- Closes the inboard side of a wheel with a motor inside and carries one of its two bearings. Zero is the tyre's middle plane; plus is outboard.
- Hub: 116 mm bore, open face at −20, six M4 threads at radius 63.
- Bearing 6003 (17 × 35 × 10) occupies −24 to −14; its partner is centred at +21.
- The tyre's foot is 41.5 wide, sits on a 136 mm seat and must be squeezed to 40 against the hub's flange at +20.
- An encoder ring, 56 × 44 × 2, sits with its back at −14.
- The rotor's magnets clear the fixed core by only about 0.6 mm.
- A fixed arm stands at −32.
- Worst radial wheel load 350 N, about 185 N of it on this bearing; 67 rpm; wet floors.
- 600 a year.

Running true matters most: a 0.6 mm magnet gap cannot spare much for a bearing that sits off centre. I turn the cover from 6061-T6 and cut spigot and bearing seat in one chucking. The spigot is 115.94 mm for the 116 mm bore; the seat is 34.98 mm, a light press on the bearing.

A lip of 30 mm bore stops the bearing and leaves 0.2 mm along the axis, so that closing the cover cannot preload the pair. The disc is 10 mm thick to hold the bearing's width, and its inner face at −14 seats the encoder ring.

The flange is 4 mm thick and 146 mm across. It reaches 5 mm past the tyre's seat and squeezes the foot by 1.5 mm. A groove in the spigot takes a 1.5 mm O-ring against water. Screw heads end at −28, 4 mm clear of the arm. Anodising protects the surface.

CAD program (FreeCAD, mm):

```python
"""Hub cover."""

import math
import FreeCAD as App
import Part
from FreeCAD import Vector

HUB_BORE_R, HUB_R, HUB_SCREW_R, HUB_SCREWS = 58, 68, 63, 6
RIM_R = 73
RIM_W = 40
SEAT_R = 34.98 / 2


def polar(bearing, r):
    return -r * math.cos(math.radians(bearing)), -r * math.sin(math.radians(bearing))


def turned(outline):
    """A solid about z through (radius, height)."""
    points = [Vector(r, 0, z) for r, z in outline]
    half = Part.Face(Part.makePolygon(points + points[:1]))
    return half.revolve(Vector(0, 0, 0), Vector(0, 0, 1), 360)


HUB_COVER_INSIDE = [(18, -14), (SEAT_R, -14.5), (SEAT_R, -24.2), (15, -24.2), (15, -26)]
HUB_COVER_SPIGOT = [(HUB_BORE_R - 0.5, -14), (HUB_BORE_R - 0.03, -15), (HUB_BORE_R - 0.03, -RIM_W / 2), (RIM_R, -RIM_W / 2)]
HUB_COVER_BACK = [(22, -26), (25, -24), (RIM_R, -24)]
HUB_GROOVE = (HUB_BORE_R - 1.2, -18.2, -16.2)


def groove(r, z0, z1, to):
    return turned([(r, z0), (to, z0), (to, z1), (r, z1)])


HUB_SCREW_SPOTS = [polar(360 / HUB_SCREWS * k, HUB_SCREW_R) for k in range(HUB_SCREWS)]

cover = turned(HUB_COVER_INSIDE + HUB_COVER_BACK + HUB_COVER_SPIGOT[::-1])
cover = cover.cut(groove(*HUB_GROOVE, HUB_R))
for x, y in HUB_SCREW_SPOTS:
    cover = cover.cut(Part.makeCylinder(4.5 / 2, RIM_W, Vector(x, y, -RIM_W)))

result = cover
Part.show(result)
```
